Keep a toothed belt from walking off the open rear end of its large pulley. The drive rolls a robot's forearm and reverses all day at up to 2,600 rpm, in a closed, dry case.

The pulley's rear face is flat, with a 68 mm bore. It measures 113.5 mm over the tooth tips, and the belt's back runs at 116.9 mm diameter. Six M4 screws on a 76.5 mm circle come through the pulley from behind and also hold your part; their heads are 7 mm across and 4 mm high. A 66 mm tube passes through the middle without turning along. A fixed sheet stands 8 mm behind the pulley's face. The belt only rubs sideways, with a few newtons. One per robot, 400 robots a year.

A flat ring is enough, since the belt only leans on it. It is laser-cut from S235 sheet.

The outside is 119 mm, which stands 1 mm above the belt's back, so the belt's whole edge meets the ring and can't climb over. The bore matches the pulley's 68 mm and leaves 1 mm round the tube. Six 4.5 mm holes on the 76.5 mm circle take the pulley's own screws, so the ring needs no fastening of its own.

With 4 mm screw heads in an 8 mm space, less than 4 mm is left for the ring. It is 2 mm thick, so the heads pass 2 mm from the fixed sheet.

A laser leaves a sharp edge that would fray the belt. The ring is therefore tumbled, then zinc plated.

The part in build123d (millimetres):

```python
"""Belt guide."""

import math
from typing import NamedTuple
from build123d import *

CENTRE = [(0, 0)]
CUT = Mode.SUBTRACT
WAYS = {"X": Vector(1, 0, 0), "Y": Vector(0, 1, 0), "Z": Vector(0, 0, 1)}


class Bore(NamedTuple):
    """Round holes, cut from one side, from level top to level floor. Spots are the two other coordinates, in the order x, y, z."""
    side: str
    d: float
    top: float
    floor: float
    spots: list = CENTRE
    kind: str = "mill"  # mill, fit (H7), drill, spot (flat-bottomed drill), ream, tap, or lead (only the chamfer, on a seat that is bored from its other end)
    lead: float = 0  # chamfer at the mouth
    slope: float = 45  # of the chamfer, from the axis
    swing: float = 0  # the holes are turned so far about the x axis


class Pulley(NamedTuple):
    """HTD 5M teeth, from the open end of the grooves to the flange."""
    teeth: int
    start: float
    end: float

    @property
    def tip(self):
        return round(5 * self.teeth / math.pi - 1.14, 2)


def point(axis, level, u=0, v=0):
    return Vector({"X": (level, u, v), "Y": (u, level, v), "Z": (u, v, level)}[axis[-1]])


def polar(r, angle, at=(0, 0)):
    return at[0] + r * math.cos(math.radians(angle)), at[1] + r * math.sin(math.radians(angle))


def ring(pcd, count, start=0, at=(0, 0)):
    return [polar(pcd / 2, start + 360 * k / count, at) for k in range(count)]


J4_PULLEY = Pulley(72, -182, -196)
J4_INPUT_SPOTS = ring(76.5, 6)
J4_INPUT_END = -225
J4_BORE = 68
BELT_GUIDE = (J4_BORE, 119, 2)  # a ring that is the large pulley's second flange
J4_PULLEY_HOLES = Bore("+Y", 4.5, J4_PULLEY.start, J4_INPUT_END - 4, J4_INPUT_SPOTS, "drill")


def disc(axis, level, d, at=(0, 0)):
    return Face(Wire.make_circle(d / 2, Plane(point(axis, level, *at), z_dir=WAYS[axis[-1]])))


def pad(sketch, axis, length, mode=Mode.ADD, taper=0):
    extrude(sketch, abs(length), dir=WAYS[axis[-1]] * math.copysign(1, length), taper=taper, mode=mode)


def boss(axis, d, a, b, spots=CENTRE, mode=Mode.ADD, taper=0):
    """Extrudes a circle at each spot from level a to level b."""
    pad([disc(axis, a, d, s) for s in spots], axis, b - a, mode, taper)


bore, d, thickness = BELT_GUIDE
with BuildPart() as p:
    boss("Z", d, 0, thickness)
    boss("Z", bore, 0, thickness, mode=CUT)
    boss("Z", J4_PULLEY_HOLES.d, 0, thickness, J4_INPUT_SPOTS, CUT)

result = p.part
```
